A gel sandwich is lifted against its seal by a hand-turned piece at each end of a trough. Datum: the axis of a hole in the trough's leg, at the leg's outer face.

- The hole is 10 mm in diameter and 9.5 mm long, reamed in polycarbonate.
- Behind it, the sandwich's clamp has a cross channel 10 mm high. The channel opens 10 mm in from the datum and ends at 13 mm.
- Closed, the channel's upper face must rest 4.5 mm above the axis, carrying 85 N. Open, it must be at least 2 mm lower.
- It closes in half a turn, at 0.5 N m or less, and stays closed for hours without a catch.
- The user must see which way it stands, and pull it out without tools.
- The tank wall leaves 14 mm outside the leg.
- Buffer, 4 to 45 °C. Quantity: 3,000 yearly.

Acetal slides well on polycarbonate and keeps its shape in water, so handle, journal and eccentric nub are one moulding. The journal is 9.9 mm in diameter at the handle and drafted to 9.7 mm at its inner end.

The nub is 7 mm thick and offset 1.25 mm. It reaches at most 4.7 mm from the axis, inside the hole's radius, so the piece goes straight in through the leg. Half a turn lifts the clamp 2.25 mm.

A flat 0.25 mm deep on the crest holds it closed: the clamp must rise about 0.2 mm over the flat's corner before the cam can turn back. The nub also thickens toward its tip at 1.5 degrees a side. That is more than the journal can cock in its hole, about 1.1 degrees, so the load draws the cam in as it turns.

With friction of 0.25 the turning torque is about 0.3 N m, easy on a 29 mm handle. Its round nose and ridge point to the nub's high side. Handle and journal are cored to keep the walls even, and the handle stands 10 mm out of the leg.

The model, in CadQuery:

```python
"""Cam. The handle stands on z = 0 and lies along y; its nose and ridge point where the nub is thrown, toward +y.

Nose up, the clamp rests on the nub's flat, whose corners it must climb to open. The nub is thicker
at its tip by more than the journal can cock, so the load draws the cam in as it turns."""

from math import radians, sqrt, tan
import cadquery as cq

DRAFT = 0.5
SLOPE = tan(radians(DRAFT))
GRID_X = 106
LEG_X = 96.5
CAM_HOLE = 10
HANDLE_L, HANDLE_W, HANDLE_T, HANDLE_WALL, NOSE_R = 29, 12.5, 9, 2, 6
RIDGE_W, RIDGE_L, RIDGE_H = 2, 12, 1
JOURNAL_D, JOURNAL_L = CAM_HOLE - 0.1, GRID_X - LEG_X
NUB_D, NUB_L, NUB_FLAT, NUB_TAPER, THROW, CAM_CORE_D = 7, 3.2, 0.25, 1.5, 1.25, 3.6

plan = (
    cq.Sketch()
    .rect(HANDLE_W, HANDLE_L)
    .vertices(">Y").fillet(NOSE_R)
    .reset()
    .vertices("<Y").fillet(2)
    .reset()
)
handle = (
    cq.Workplane("XY")
    .placeSketch(plan)
    .extrude(HANDLE_T, taper=2 * DRAFT)
    .faces(">Z").edges().fillet(1)
)
ridge = (
    cq.Workplane("XY", origin=(0, RIDGE_L / 2, HANDLE_T))
    .slot2D(RIDGE_L, RIDGE_W, 90)
    .extrude(RIDGE_H, taper=10)
)

# cored from the side toward the leg
post = cq.Workplane("XY").circle(CAM_HOLE / 2).extrude(HANDLE_T - HANDLE_WALL, taper=-2 * DRAFT)
core = (
    cq.Workplane("XY")
    .slot2D(HANDLE_L - 2 * HANDLE_WALL, HANDLE_W - 2 * HANDLE_WALL, 90)
    .extrude(HANDLE_T - HANDLE_WALL, taper=2 * DRAFT)
    .cut(post)
)

journal = cq.Solid.makeCone(
    JOURNAL_D / 2 - JOURNAL_L * SLOPE, JOURNAL_D / 2, JOURNAL_L, pnt=cq.Vector(0, 0, -JOURNAL_L)
)

flat_y = NUB_D / 2 - NUB_FLAT
flat_x = sqrt((NUB_D / 2) ** 2 - flat_y**2)
nub = (
    cq.Workplane("XY", origin=(0, THROW, -JOURNAL_L - NUB_L))
    .moveTo(-flat_x, flat_y)
    .threePointArc((0, -NUB_D / 2), (flat_x, flat_y))
    .close()
    .extrude(NUB_L, taper=NUB_TAPER)
    .faces("<Z").edges().chamfer(0.2)
)

# cored from the nub's end
bore = cq.Solid.makeCone(
    CAM_CORE_D / 2,
    CAM_CORE_D / 2 - 0.2,
    HANDLE_T - HANDLE_WALL + JOURNAL_L + NUB_L,
    pnt=cq.Vector(0, THROW / 2, -JOURNAL_L - NUB_L),
)

result = handle.union(ridge).cut(core).union(journal).union(nub).cut(bore)
```
